- Closes the hatch on top of a welding robot's turret, through which a fitter reaches the gas tube.
- Hatch: 24 mm (x) by 168 mm (y), in a milled face of cast iron. Its middle is the datum.
- A 1 mm nitrile gasket lies between.
- A motor's flat side stands at x = +29, from y = −21 to +109, and rises well above the face. The lid must lift off with the motor in place.
- An 8 mm gas tube passes at (0, −36) in a rubber grommet with a 16 mm neck and a 3 mm groove.
- Splashes and welding spatter, IP54; no load but a hand.
- 300 a year.

The lid has only to stay flat on its gasket and stand spatter, so I cut it from steel sheet by laser and powder coat it. The grommet's groove sets the sheet at 3 mm.

It measures 55 × 232 mm. On the motor's side it ends at x = +27, 2 mm clear, so it lifts straight up. Five M5 screws hold it, at x = ±20, which puts their 5.5 mm holes outside the hatch. Four stand near the corners at y = ±98 and one in the middle of the side away from the motor. The motor's side has 196 mm between screws; that is the edge to watch in the splash test.

The 16 mm hole for the grommet lies on the hatch's middle line, so the tube drops straight through. I chose a grommet with a 7 mm bore, 1 mm under the 8 mm tube, so it grips the tube all round and keeps splashes out. A 10 mm bore would leave 1 mm all round and let splashes in, and the lid would miss IP54. The corners have a 4 mm radius.

CAD program (CadQuery, mm):

```python
"""Turret lid. The hatch's middle lies at x = -198, y = -44, and the milled face at z = 258."""

import cadquery as cq

GASKET_T = 0.8
COVER_T = 3
CLEARANCE = {3: 3.4, 4: 4.5, 5: 5.5, 6: 6.6, 8: 9, 10: 11, 12: 13.5, 16: 18}

PAD_Z = 258
LID = (-226, -171, -166, 66, 4)
LID_SCREWS = [(-218, -142), (-218, -44), (-218, 54), (-178, -142), (-178, 54)]
LID_PORT = (-198, -80)  # the gas tube passes here
LID_GROMMET = (16, 7, 22)  # hole, bore, flange; the bore grips the 8 mm tube

x0, x1, y0, y1, corner = LID
inner = PAD_Z + GASKET_T
lid = (
    cq.Workplane("XY", origin=((x0 + x1) / 2, (y0 + y1) / 2, inner))
    .rect(x1 - x0, y1 - y0)
    .extrude(COVER_T)
    .edges("|Z")
    .fillet(corner)
    .faces(">Z")
    .workplane(origin=(0, 0, 0))
    .pushPoints([LID_PORT])
    .hole(LID_GROMMET[0])
    .faces(">Z")
    .workplane(origin=(0, 0, 0))
    .pushPoints(LID_SCREWS)
    .hole(CLEARANCE[5])
)

result = lid
```
